An electric glider's pusher motor hangs in a plastic pylon made of two half shells. This part joins motor and shells. Datum: the shaft's axis, x across the aircraft, in mm.

- Motor face: four M3 threads at (±9.5, 0) and (0, ±12.5). The 4 mm shaft, with a 6 mm circlip, turns through the middle.
- The shells have an inward lip behind the part, with 2.7 holes at (±17, ±6.5). Screws come in from the lip's side, and nothing can be held on the motor's side.
- Each shell also has a rib 3.8 wide, at y 0, from x ±20 outward.
- Loads: 13 N of thrust, pulling the part away from the lip, and 0.32 N·m of torque.
- The motor's cooling air has to pass through, and its heat must not soften the plastic.
- 10,000 a year.

Heat next to plastic calls for metal, and a flat disc is the cheapest form of it. I stamp it from 2 mm 5052-H32 aluminium, 43 mm across, which also spreads the motor's heat.

No nut can be held on the motor's side of the disc, so the four holes at (±17, ±6.5) are tapped M2.5. Two millimetres give about four turns of thread, ample for 13 N shared by four screws.

The torque should not rest on those small screws. Two slots 4 mm wide, open at the rim, fit over the shells' ribs; 0.32 N·m puts only about 8 N on each. They also line the motor up while the shells are being closed.

The motor screws have 3.2 mm holes, and a 9 mm bore clears the circlip. Between them are four 9 mm vents, about 250 mm² in all, for the cooling air. At least 3 mm of metal remains between any two holes.

The model, in FreeCAD:

```python
"""Motor plate."""

import math
import FreeCAD as App
import Part
from FreeCAD import Vector

SIDES = (-1, 1)  # left, right
PLATE_D, PLATE_T, PLATE_KEY = 43, 2, (4, 19.5)  # key: width, and distance from the shaft
PLATE_BORE, PLATE_HOLE, PLATE_VENT = 9, 3.2, (9, 13, 48)  # vents: diameter, radius, angle
PLATE_SCREWS = [(x, y) for x in (-17, 17) for y in (-6.5, 6.5)]  # through the shells' lip behind the plate
PLATE_THREAD = 2.5
MOTOR_HOLES = [(9.5, 0), (-9.5, 0), (0, 12.5), (0, -12.5)]  # M3 on the 19 x 25 cross of the motor


def plate_vents():
    _, radius, angle = PLATE_VENT
    return [(i * radius * math.cos(math.radians(angle)), k * radius * math.sin(math.radians(angle))) for i in SIDES for k in SIDES]


def key(side):
    corner = Vector(side * (PLATE_KEY[1] + 3) - 3, -PLATE_KEY[0] / 2, 0)
    box = Part.makeBox(6, PLATE_KEY[0], PLATE_T, corner)
    return box.makeFillet(1, [e for e in box.Edges if e.BoundBox.ZLength > PLATE_T / 2])


def holes(diameter, points):
    return [Part.makeCylinder(diameter / 2, PLATE_T, Vector(x, y, 0)) for x, y in points]


plate = Part.makeCylinder(PLATE_D / 2, PLATE_T)
cutters = [key(side) for side in SIDES]
cutters += holes(PLATE_BORE, [(0, 0)])
cutters += holes(PLATE_HOLE, MOTOR_HOLES)
cutters += holes(PLATE_VENT[0], plate_vents())
cutters += holes(PLATE_THREAD, PLATE_SCREWS)

result = plate.cut(cutters).removeSplitter()
Part.show(result)
```
